- Follows the crossed grooves of a turning worm and so carries a reel's line guide to and fro.
- Datum: worm axis; heights are measured outward from it, along the pawl's own axis.
- Worm: 7 mm across. Grooves 1.34 mm wide and 1.3 mm deep, of 6 mm lead, right- and left-handed, crossing at about 37° and joined at both ends.
- The pawl must go straight on at each crossing, and swivel by 37° at each end.
- It turns in a 4.5 mm bore in the guide. A screw cap closes the bore: its rim is at height 6.8, and a 2.5 mm hole in it ends at 9.0.
- Load: a few newtons along the worm, from line and friction, reversed at every end.
- Grease, salt water, some sand.
- 12,000 a year, and owners replace it as a wearing part.

All the guide's motion goes through one small blade, so it must resist wear and rust. I turn and mill it from stainless 420 and harden it to 50 HRC.

- The blade is as long as the body is thick, 4.38 mm. A crossing opens the groove for 1.34 / sin 37° = 2.2 mm, so the blade always bridges it and can't stray.
- It is 1 mm thick in the middle and curves down to 0.25 mm at the ends. That gives it room to swivel where the grooves join.
- Its tip is hollowed to a 4 mm radius, so it reaches round the worm's core. At the middle it stays 0.25 mm off the groove's floor.
- The body's shoulder clears the worm by 0.2 mm.
- A 2.4 mm tail turns in the cap and steadies the pawl; the cap's rim keeps it in, with 0.1 mm of play.

The model, in CadQuery:

```python
"""Guide pawl."""

import cadquery as cq

pawl_d, pawl_tip, pawl_shoulder, pawl_end, pawl_tail_d, pawl_tail, blade_t, blade_tip_t, blade_hollow = 4.38, 2.45, 3.7, 6.7, 2.4, 8.8, 1, 0.25, 4

pawl_profile = [(0, pawl_tip - 0.7), (pawl_d / 2, pawl_tip - 0.7), (pawl_d / 2, pawl_end), (pawl_tail_d / 2, pawl_end), (pawl_tail_d / 2, pawl_tail - 0.4), (pawl_tail_d / 2 - 0.4, pawl_tail), (0, pawl_tail)]

pawl = cq.Workplane("XZ").polyline(pawl_profile).close().revolve(360, (0, 0, 0), (0, 1, 0))

# cut both sides away to leave the blade: its length bridges a crossing, its thin ends give it room to swivel
for side in 1, -1:
    flank = (
        cq.Workplane("XY")
        .moveTo(-pawl_d / 2, side * blade_tip_t / 2)
        .threePointArc((0, side * blade_t / 2), (pawl_d / 2, side * blade_tip_t / 2))
        .lineTo(pawl_d / 2, side * pawl_d)
        .lineTo(-pawl_d / 2, side * pawl_d)
        .close()
        .extrude(pawl_shoulder)
    )
    pawl = pawl.cut(flank)

hollow = cq.Workplane("XZ").center(0, pawl_tip - blade_hollow).circle(blade_hollow).extrude(3, both=True)

result = pawl.cut(hollow)
```
